- Build a frameless motor into a unit that bolts to a gear drive: this piece holds stator, front bearing and rear bell.
- Datum: mounting face, z = 0, rearward positive; motor axis.
- Drive's plate: 56 mm square; 25 mm bore with 3 mm of depth free; M3 threads on a 47.14 mm square.
- Front bearing: 13 mm outside, z = -1 to 3. It slides, pushed rearward with 15 N by a washer and shim at z = -2 to -1. A 5 mm shaft passes forward.
- Stator: 40 mm across, z = 7.1 to 15.1, to be bonded; windings reach 3.6 beyond each end, within 37 mm diameter.
- Bell: 42 mm spigot, z = 17.6 to 19, seated at 19; M3 screws on a 47 mm circle at 0, 120 and 240 degrees.
- Air gap between rotor and stator: 0.4 mm.
- Torque: 0.037 N m.
- Dry room; 30 a year.

The 0.4 mm air gap rules this piece. Bearing seat, stator bore and bell recess must run true to each other, so all three open to the rear and are turned in one chucking. 6061 bar serves, as the torque is tiny.

A nose 2.8 mm long fits the plate's bore and holds the front bearing partly inside the drive, which shortens the motor. A lip with a 10 mm hole backs the shim and washer. The bearing's seat is a sliding fit, so the washer can push it.

The stator rests on a shoulder at z = 7.1, in a bore with 0.05 mm for adhesive. A 3 mm hole in the side lets the adhesive in, and a screw closes it.

The flange is milled to the plate's 56 mm square, 3.5 mm thick. The body behind it is 53 mm across. That leaves metal on both sides of the bell's M3 threads and keeps the corner screws in reach of a driver.

The part in CadQuery (millimetres):

```python
"""Motor housing."""

import math
import cadquery as cq

LEAD_IN = 0.4  # chamfer on bores, spigots and shaft ends
SLIP = 0.03
BOND = 0.05  # play of a bonded seat
BEARING_SLIP = 0.01
PITCH = {2: 0.4, 2.5: 0.45, 3: 0.5, 4: 0.7, 5: 0.8, 6: 1}
TAP_DRILL = {2: 1.6, 2.5: 2.05, 3: 2.5, 4: 3.3, 5: 4.2, 6: 5}
CLEAR = {2: 2.2, 2.5: 2.9, 3: 3.4, 4: 4.5, 5: 5.5, 6: 6.6}
POINT = 0.3  # length of a 118 degree drill's point, in diameters
PLATE_SIDE = 56
PLATE_CORNER = 3
MOTOR_HOLES = 47.14  # NEMA 23 hole square
PILOT_D = 25
MOTOR_D = 53
MOTOR_FLANGE_T = 3.5
MOTOR_L = 19
TIES = 3
TIE_R = 23.5
GLUE_PORT_Z, GLUE_PORT_ANGLE = 10, 72  # a screw closes the hole through which the stator is bonded
ROTOR_BEARING = (5, 13, 4)
MOTOR_NOSE, MOTOR_WALL, MOTOR_LIP_D, MOTOR_LIP_Z, WINDING_ROOM_D, TIE_TAP = 2.8, 2.5, 10, -2, 39, 6.5
STATOR_D = 40
STACK_Z = 7.1
REAR_BEARING_Z = 17.6
BELL_PILOT_D = 42


def polar(r, angle):
    return r * math.cos(math.radians(angle)), r * math.sin(math.radians(angle))


def circle_of(r, count, start=0):
    return [polar(r, start + k * 360 / count) for k in range(count)]


def radial(r, angle, z):
    """A place on a round of radius r."""
    return cq.Plane(origin=(*polar(r, angle), z), xDir=(0, 0, 1), normal=(*polar(1, angle), 0))


def chamfered(*corners):
    """A half section (r, z); a third number chamfers that corner."""
    points = []
    for k, (r, z, *size) in enumerate(corners):
        for other in (corners[k - 1], corners[(k + 1) % len(corners)]) if size else ():
            step = size[0] / math.dist((r, z), other[:2])
            points.append((r + (other[0] - r) * step, z + (other[1] - z) * step))
        points += [] if size else [(r, z)]
    return points


def revolved(points):
    return cq.Workplane("XZ").polyline(points).close().revolve(360, (0, 0, 0), (0, 1, 0))


def under_tap(d, depth):
    return depth + 2 * PITCH[d]


def tapped(d, depth):
    """The room of a tapped hole that goes down from the origin."""
    drill, end = TAP_DRILL[d], under_tap(d, depth)
    return revolved([(0, 0), (d / 2, 0), (d / 2, -depth), (drill / 2, -depth),
                     (drill / 2, -end), (0, -end - POINT * drill)])


MOTOR_SCREWS = circle_of(MOTOR_HOLES / math.sqrt(2), 4, 45)
TIE_SCREWS = circle_of(TIE_R, TIES)
FRONT_SEAT_R = (ROTOR_BEARING[1] + BEARING_SLIP) / 2
GLUE_PORT = radial(MOTOR_D / 2, GLUE_PORT_ANGLE, GLUE_PORT_Z)
MOTOR_HOUSING = chamfered((MOTOR_LIP_D / 2, -MOTOR_NOSE), ((PILOT_D - SLIP) / 2, -MOTOR_NOSE, LEAD_IN), ((PILOT_D - SLIP) / 2, 0), (MOTOR_D / 2, 0), (MOTOR_D / 2, MOTOR_L, LEAD_IN),
                          (BELL_PILOT_D / 2, MOTOR_L, 0.3), (BELL_PILOT_D / 2, REAR_BEARING_Z - 0.3), ((STATOR_D + BOND) / 2, REAR_BEARING_Z - 0.3, LEAD_IN), ((STATOR_D + BOND) / 2, STACK_Z),
                          (WINDING_ROOM_D / 2, STACK_Z), (WINDING_ROOM_D / 2, MOTOR_WALL), (FRONT_SEAT_R, MOTOR_WALL, 0.3),
                          (FRONT_SEAT_R, MOTOR_LIP_Z), (MOTOR_LIP_D / 2, MOTOR_LIP_Z))

housing = (
    cq.Workplane("XY")
    .rect(PLATE_SIDE, PLATE_SIDE)
    .extrude(MOTOR_FLANGE_T)
    .edges("|Z")
    .fillet(PLATE_CORNER)
    .faces(">Z")
    .workplane(origin=(0, 0, MOTOR_FLANGE_T))
    .hole(MOTOR_D - 2)
    .pushPoints(MOTOR_SCREWS)
    .hole(CLEAR[3])
    .union(revolved(MOTOR_HOUSING))
)
for x, y in TIE_SCREWS:
    housing = housing.cut(tapped(3, TIE_TAP).translate((x, y, MOTOR_L)))
housing = housing.cut(cq.Workplane(GLUE_PORT).circle(3 / 2).extrude(-MOTOR_D / 2))

result = housing
```
